Four PVC leads, Ø1.55, leave a motor through a window in its steel wall. Your part protects them from the edge and holds them against a pull.

- Wall: 1 mm thick, outer radius 25. Window 10 wide, 11 high, corners R2.5.
- Inside: the coil formers stand at radius 22.8 once assembled. A notch 6.4 wide in them lets the leads pass. Between the upper and the lower former, level with the window's centre, lie steel plates, 2 mm thick together, that reach the wall; a notch 14 wide in them, centred on the window, leaves room for your part.
- Outside: nothing beyond 31 mm from the motor's axis.
- Leads: two from an upper coil, two from a lower one. They come round the coils from both sides and turn outward at the window, 3.4 mm above and below its centre.

The part goes in first, from inside. Each coil then comes down from above with its leads already threaded, so the lower pair must be able to travel down. No glue, no screws.

A soft part can snap into the window and grip the leads by itself, so this is one moulding in chloroprene rubber.

A flange inside, 1.5 mm wider than the window all round, stops it from being pulled out; the formers then stand 0.1 mm behind it and stop it from being pushed in. Outside, a barb overhangs the window by 0.7 mm. It tapers at 25° to 8.6 × 9.6 at the nose, which enters the 10 × 11 window easily. The nose ends at radius 28.

Four Ø1.4 holes squeeze the Ø1.55 leads over 2.4 mm. Slits 1 mm wide join each upper hole to the one below: the lower coil's leads are threaded through the upper holes and slide down as the coil descends. Behind the grip, each upper and lower hole open into one slotted bell mouth, 2.7 wide at the back, where the leads bend. Its rim is a plain corner, but of soft rubber, and keeps them off the steel.

CAD program (CadQuery, mm):

```python
"""Lead guard. Pushed into its window from inside; the bobbins then stand behind its flange."""

import cadquery as cq

SHEET = 1.0
END_PLAY = 0.2
RUN_PLAY = 0.1
CAN_R = 25.0
CAN_H = 38.0
FLANGE_R = 22.8
PORT_W, PORT_H, PORT_FILLET = 10.0, 11.0, 2.5  # the leads' window in the wall
GUARD_RIM, GUARD_BARB, GUARD_OUT, GUARD_TAPER = 1.5, 0.7, 3.0, 25
GRIP_D, GRIP_L, SLIT_W, BELL_D, LEAD_Y, LEAD_Z = 1.4, 2.4, 1.0, 2.8, 1.8, 3.4  # the guard's holes

back, front = FLANGE_R + RUN_PLAY, CAN_R + GUARD_OUT


def port(more):
    """The window's outline, grown by more all round."""
    return (
        cq.Sketch()
        .rect(PORT_W + 2 * more, PORT_H + 2 * more)
        .vertices()
        .fillet(PORT_FILLET + more)
    )


def plane_at(x, y=0):
    return cq.Workplane("YZ", origin=(x, y, 0))


def cylinder(radius):
    return cq.Workplane("XY").cylinder(CAN_H, radius)


# barb, with its lead-in
barb = (
    plane_at(CAN_R).placeSketch(port(GUARD_BARB)).extrude(GUARD_OUT, taper=GUARD_TAPER)
    .union(plane_at(CAN_R).placeSketch(port(GUARD_BARB)).extrude(-SHEET))
    .cut(cylinder(CAN_R))
)
neck = plane_at(CAN_R).placeSketch(port(0)).extrude(-2 * SHEET)
flange = (
    plane_at(front).placeSketch(port(GUARD_RIM)).extrude(-front)
    .intersect(cylinder(CAN_R - SHEET))
)
guard = barb.union(neck).union(flange).cut(cylinder(back))

# four holes grip the leads; the lower coil's slide down the slits into theirs
grips = plane_at(front).rarray(2 * LEAD_Y, 2 * LEAD_Z, 2, 2).circle(GRIP_D / 2).extrude(-GRIP_L)
slits = (
    plane_at(front)
    .pushPoints([(-LEAD_Y, 0), (LEAD_Y, 0)])
    .rect(SLIT_W, 2 * LEAD_Z)
    .extrude(-GRIP_L)
)
guard = guard.cut(grips.union(slits))

for y in (-LEAD_Y, LEAD_Y):  # bell mouths, in which the leads bend
    bell = (
        plane_at(front - GRIP_L, y)
        .slot2D(2 * LEAD_Z + GRIP_D, GRIP_D, 90)
        .workplane(offset=FLANGE_R - END_PLAY - (front - GRIP_L))
        .slot2D(2 * LEAD_Z + BELL_D, BELL_D, 90)
        .loft(ruled=True)
    )
    guard = guard.cut(bell)

result = guard
```
